A toy robot's left forearm is made of two halves that close round the hand's wrist, and this is the half facing away from the body. From the elbow axis, the wrist's end face lies 45.5 mm down the arm. The elbow is a 7 mm journal between two cheeks of the upper arm that leave 6.25 mm on each side of the joint plane, within a radius of 9 mm, but only 6.05 mm at the outer cheek's shoulder, 9 mm across, round the journal; a tooth there, 24 degrees wide and starting 7.3 mm above the axis, has to limit the bend to 80 degrees. The hand brings a 7 mm journal, a 10.6 mm flange from 1.9 to 3.7 mm inside the end face, and a rubber friction ring, 7 mm bore and 1.5 mm cord, centred at 4.9 mm. Expect a 90 N pull on the hand, or 20 N across its fingertips, 73 mm from the elbow. Annual quantity is 100,000.

Everything here is captured rather than fastened, because the halves close sideways over the wrist. The end wall, 1.6 mm thick, has half of a 7.24 mm hole. The hand's flange lies behind it, and a 90 N pull presses on a ring of 47 mm², so 1.9 MPa. A rib further in surrounds the rubber ring with a radial gap of 1.2 mm. That squeezes its 1.5 mm cord by 20 % and holds the hand where it is set.

At the elbow the shell narrows to a round tongue, 8.6 mm in radius and 6 mm deep. A step in its rim spans 104 degrees, the tooth's 24 plus 80 of travel. Bending the arm too far with 20 N at 73 mm gives 1.5 N m, which both halves share at about 12 MPa.

ABS, injection moulded with 1.6 mm walls, is enough for these stresses. A peg and one screw from the inner side join the halves. Three shallow chevrons mark the outer face.

The part in FreeCAD (millimetres):

```python
"""Left forearm outer."""

import math

import FreeCAD as App
import Part
from FreeCAD import Vector

THIN_WALL = 1.6
DRAFT = 1.0
SLIGHT = 0.7
COVE, ROOT, SHARP = 0.5, 0.25, 50  # as shares of the wall, the radius where two walls meet inside, and at the root of a rib or boss; the angle from which an edge gets one
REVEAL = 0.12  # each rim stands so far back from its seam
PILOT_D, BOSS_D = 1.9, 4.8
PIVOT_D = 7.0
RING_GAP = 1.2
PEG_D = 3.0
PEG_L = 4.0
PLAY = 0.25
WRIST_V = -45.5
ELBOW_RANGE = 80
ELBOW_R = 8.7
TONGUE_HALF = 6
FOREARM_EDGES = [(WRIST_V, 10, 7.5), (-39, 11.4, 8), (-31, 12.6, 8.5), (-23, 13.3, 8.8), (-10, 13.6, 9.3), (-1, 12.3, 9.3)]  # along the arm, half depth, half width of the flat
FOREARM_OUT = (8.3, 11, 12.6, 13.2, 13.2, 12.3)
FOREARM_TOP = [(-20, -60), (20, -60), (20, -1.4), (-20, -7.4)]
CHEVRON, CHEVRON_AT, CHEVRON_DEEP = [(0, -1.8), (-3.9, 2), (-6.2, -0.3), (0, -6.3), (6.2, -0.3), (3.9, 2)], (-13.5, -23.5, -33.5), 0.6


def tan(degrees):
    return math.tan(math.radians(degrees))


def polar(centre, radius, degrees):
    return centre[0] + radius * math.cos(math.radians(degrees)), centre[1] + radius * math.sin(math.radians(degrees))


def outline(corners, inset=0.0, z=0.0):
    """A closed wire through corners (x, y), drawn in by inset."""
    points = [Vector(x, y, z) for x, y in corners]
    way = math.copysign(1, sum(p.x * q.y - p.y * q.x for p, q in zip(points, points[1:] + points[:1])))
    moved = []
    for k, p in enumerate(points):
        a = (p - points[k - 1]).normalize()
        b = (points[(k + 1) % len(points)] - p).normalize()
        moved.append(p + Vector(0, 0, way).cross(a + b) * (inset / (1 + a.dot(b))))
    return Part.makePolygon(moved + moved[:1])


def prism(corners, z0, z1, draft=DRAFT, inset=0.0, at=None):
    """An outline drawn from z0 to z1, narrowing by the draft. It has its true size at z0, or at the height at."""
    start = inset - abs((z0 if at is None else at) - z0) * tan(draft)
    return Part.makeLoft([outline(corners, start, z0), outline(corners, start + abs(z1 - z0) * tan(draft), z1)], True, True)


def post(centre, d, z0, z1, draft=SLIGHT, turn=53.13):
    """A round post of diameter d at z0, narrowing toward z1. Its surface closes at the angle turn."""
    base = Vector(centre[0], centre[1], z0)
    cone = Part.makeCone(d / 2, d / 2 - (z1 - z0) * tan(draft), z1 - z0, base)
    return cone.rotated(base, Vector(0, 0, 1), turn)


def turned(profile):
    """A profile of (radius, height) corners, revolved about the Y axis."""
    solid = Part.Face(outline(profile)).revolve(Vector(0, 0, 0), Vector(0, 1, 0), 360)
    return solid.rotated(Vector(0, 0, 0), Vector(0, 1, 0), 37)


def oblong(x0, x1, y0, y1):
    return [(x0, y0), (x1, y0), (x1, y1), (x0, y1)]


def both_sides(rows):
    """Rows of a body that is symmetric about X = 0, from those of its right half."""
    return [(y, -x, *((-u, h) for u, h in creases), *creases[::-1], x) for y, x, *creases in rows]


def between(rows, y):
    """The row at y, on curves that pass through the given rows and never overshoot them."""
    k = min(max(sum(r[0] <= y for r in rows) - 1, 0), len(rows) - 2)
    step = rows[k + 1][0] - rows[k][0]
    t, out = (y - rows[k][0]) / step, []
    for i in range(1, len(rows[0])):
        rates = [(b[i] - a[i]) / (b[0] - a[0]) for a, b in zip(rows, rows[1:])]
        slopes = [rates[0], *(2 * p * q / (p + q) if p * q > 0 else 0 for p, q in zip(rates, rates[1:])), rates[-1]]
        out.append((1 + 2 * t) * (1 - t) ** 2 * rows[k][i] + t * t * (3 - 2 * t) * rows[k + 1][i] + t * (1 - t) * step * ((1 - t) * slopes[k] - t * slopes[k + 1]))
    return [Vector(x, h, 0) for x, h in zip(out[::2], out[1::2])]


def up(v):
    return Vector(-v.y, v.x, 0).normalize()


def bulge(points, crowns):
    """The middle poles of the facets between these points."""
    return [(p + q) * 0.5 + up(q - p) * (2 * c * (q - p).Length) for p, q, c in zip(points, points[1:], crowns)]


def bezier(*poles):
    curve = Part.BezierCurve()
    curve.setPoles(list(poles))
    return curve.toShape()


def hull(rows, crowns, wall=0.0, blend=0.9, count=12, skirt=2.0):
    """Half a body with creases, lofted along Y through rows (y, x, (x, z), ..., x) that start and end on the seam.

    crowns: how far each facet bulges, as a share of its width. wall: gives the room inside instead. blend: rounds the creases.
    The body runs on below the seam by skirt, and its end faces have draft.
    """
    rows = [(r[0], r[1], 0, *(v for crease in r[2:-1] for v in crease), r[-1], 0) for r in rows]
    low, high = rows[0][0] + wall, rows[-1][0] - wall
    reach, wires = 1.5, []
    for y in [low + (high - low) * k / count for k in range(count + 1)]:
        points = between(rows, y)
        y0, y1 = max(y - reach, rows[0][0]), min(y + reach, rows[-1][0])
        rates = [(q - p) * (1 / (y1 - y0)) for p, q in zip(between(rows, y0), between(rows, y1))]
        if wall:
            middles, moved = bulge(points, crowns), []
            for k, (p, rate) in enumerate(zip(points, rates)):
                a, da = Vector(0, 1, 0), 0
                b, db = Vector(0, 1, 0), 0
                if k > 0:
                    a = up(p - middles[k - 1])
                    da = wall * min(math.hypot(1, a.dot(rate)), 2.2)
                if k < len(middles):
                    b = up(middles[k] - p)
                    db = wall * min(math.hypot(1, b.dot(rate)), 2.2)
                if 0 < k < len(middles) and a.dot(b) > 0.9:
                    moved.append(p - (a + b) * ((da + db) / 2 / (1 + a.dot(b))))
                else:
                    moved.append(p - Vector(da * b.y - db * a.y, db * a.x - da * b.x, 0) * (1 / a.cross(b).z))
            points = moved

        def place(v):
            return Vector(v.x, y + v.y * tan(DRAFT) * (high + low - 2 * y) / (high - low), v.y)

        edges, ends = [], []
        for k, (p, m, q) in enumerate(zip(points, bulge(points, crowns), points[1:])):
            back = 0 if wall else min(blend / (q - p).Length, 0.3)
            t0 = -skirt / (2 * m.y) if k == 0 else back
            t1 = 1 + skirt / (2 * m.y) if k == len(crowns) - 1 else 1 - back
            start, middle, end = [p * ((1 - s) * (1 - t)) + m * (s + t - 2 * s * t) + q * (s * t) for s, t in ((t0, t0), (t0, t1), (t1, t1))]
            if k and back:
                edges.append(bezier(place(ends[-1]), place(p), place(start)))
            edges.append(bezier(place(start), place(middle), place(end)))
            ends += [start, end]
        edges.append(Part.LineSegment(place(ends[-1]), place(ends[0])).toShape())
        wires.append(Part.Wire(edges))
    return Part.makeLoft(wires, True, False, False, 8)


def one(shape):
    """The largest solid of a shape."""
    return max(shape.Solids, key=lambda s: s.Volume)


def rounded(body, radius, where):
    """Rounds a body's sharp outside edges; where picks them by their middles. The outside edges of a room are the inside corners of its shell."""
    edges = []
    for edge in body.Edges:
        faces = body.ancestorsOfType(edge, Part.Face)
        if len(faces) != 2:
            continue
        p = edge.valueAt((edge.FirstParameter + edge.LastParameter) / 2)
        if not where(p):
            continue
        a, b = [face.normalAt(*face.Surface.parameter(p)) for face in faces]
        # just beside an outside edge there is no material
        if math.degrees(a.getAngle(b)) > SHARP and not body.isInside(p + (a - b) * 0.01, 1e-5, True):
            edges.append(edge)
    return one(body.makeFillet(radius, edges))


def rooted(room, radius, features):
    """A room without these ribs and bosses, each with a radius at its root."""
    return rounded(one(room.cut(features)), radius, lambda p: any(feature.distToShape(Part.Vertex(p))[0] < 0.01 for feature in features))


def half(skin, above=0.0):
    """A skin, cut off at its seam, or above it."""
    return one(skin.common(Part.makeBox(400, 500, 60 - above, Vector(-200, -150, above))))


def rim_step(skin, z0, z1):
    """A skin's outline on the seam, drawn from z0 to z1."""
    face = min(half(skin).Faces, key=lambda f: f.CenterOfMass.z)
    return face.translated(Vector(0, 0, z0)).extrude(Vector(0, 0, z1 - z0))


def butted(skin, inner):
    """A half without a lip. The outer part of its rim stands back, which shows the seam as a line."""
    return one(half(skin, above=REVEAL).fuse(rim_step(inner, 0, 0.4)))


def roof(body, centre):
    """The height of a body's top over a point."""
    line = Part.makeLine(Vector(centre[0], centre[1], -30), Vector(centre[0], centre[1], 60))
    return max(v.Z for v in line.common(body).Vertexes)


def boss(centre, z, d=BOSS_D):
    return post(centre, d, z, z + 45, -SLIGHT)


def pilot(room, centre, z, d=PILOT_D):
    """A boss's cored hole, from its end down to the wall."""
    return post(centre, d, z - 0.3, min(roof(room, centre) - 0.3, z + 8 * d))


def dowel(centre, z, d=PEG_D, length=PEG_L, draft=SLIGHT):
    """A peg with a lead-in, hanging from the height z."""
    peg = turned([(0, -length), (d / 2 - 0.4, -length), (d / 2 - length * tan(draft), -length + 0.4), (d / 2, 0.5), (0, 0.5)])
    return peg.rotated(Vector(0, 0, 0), Vector(1, 0, 0), 90).translated(Vector(centre[0], centre[1], z))


def forearm_skin(wall=0.0):
    rows = [(y, deep, (deep - 0.5, h - 4), (flat, h)) for (y, deep, flat), h in zip(FOREARM_EDGES, FOREARM_OUT)]
    skin = hull(both_sides(rows), (0.0, 0.04, 0.012, 0.04, 0.0), wall, blend=0.8, count=12)
    skin = skin.common(prism(FOREARM_TOP, -4, 18, 2, wall, at=0))
    skin = skin.cut(post((0, 0), 2 * (ELBOW_R + 0.4 + wall), TONGUE_HALF - wall, 20, -DRAFT))
    skin = skin.fuse(post((0, 0), 2 * (ELBOW_R - 0.1 - wall), -1.5, TONGUE_HALF - wall, turn=-85))
    return one(skin.removeSplitter())


STOP_R, STOP_HALF = 6.9, 12  # a tooth of the upper arm, so many degrees each way, runs in a step of the forearm's tongue and stops the elbow


def fan(start, end, r, z0, z1, draft, at=None):
    """A sector about the origin, between two angles."""
    return prism([(0, 0), *(polar((0, 0), r, start + (end - start) * k / 4) for k in range(5))], z0, z1, draft, at=at)


FOREARM_SCREW, FOREARM_PEG = (0, -32.5), (0, -15)
WRIST_D = PIVOT_D
WRIST_RING_V = 4.9


def forearm_half():
    """Drawn for the left arm, with X to the back."""
    skin = forearm_skin()
    room = rounded(forearm_skin(THIN_WALL), COVE * THIN_WALL, lambda p: p.z > 0)
    ring = WRIST_V + WRIST_RING_V
    ribs = [boss(FOREARM_SCREW, 0), boss(FOREARM_PEG, 0, PEG_D + 0.6), prism(oblong(-14, 14, ring - 0.7, ring + 0.7), 0, 16, -SLIGHT)]
    start, end = 90 - STOP_HALF, 90 + STOP_HALF + ELBOW_RANGE
    stop = fan(start - 14, end + 14, 9, 0, 7, -SLIGHT).cut(post((0, 0), 2 * (STOP_R - THIN_WALL), -1, 8))

    shell = butted(skin, forearm_skin(0.6))
    shell = shell.cut(rooted(room, ROOT * THIN_WALL, ribs).cut(stop))
    step = fan(start, end, 9.5, -1, TONGUE_HALF + 0.5, -SLIGHT, at=TONGUE_HALF).cut(post((0, 0), 2 * STOP_R, -2, 8))
    shell = shell.cut([post((0, 0), PIVOT_D + PLAY, -1, 8, -SLIGHT), step])

    r, grip = WRIST_D / 2 + 0.12, WRIST_D / 2 + RING_GAP
    shell = shell.cut(turned([(0, WRIST_V - 1), (r, WRIST_V - 1), (r, WRIST_V + 2.5), (grip, WRIST_V + 3), (grip, ring + 1.5), (0, ring + 1.5)]))

    shell = shell.cut(pilot(room, FOREARM_SCREW, 0))
    shell = shell.fuse(dowel(FOREARM_PEG, 0)).removeSplitter()
    sunk = skin.translated(Vector(0, 0, -CHEVRON_DEEP))
    shell = shell.cut([prism(CHEVRON, 8, 16, -4, at=12.5).translated(Vector(0, y, 0)).cut(sunk) for y in CHEVRON_AT])
    return one(shell)


result = forearm_half()
Part.show(result)
```
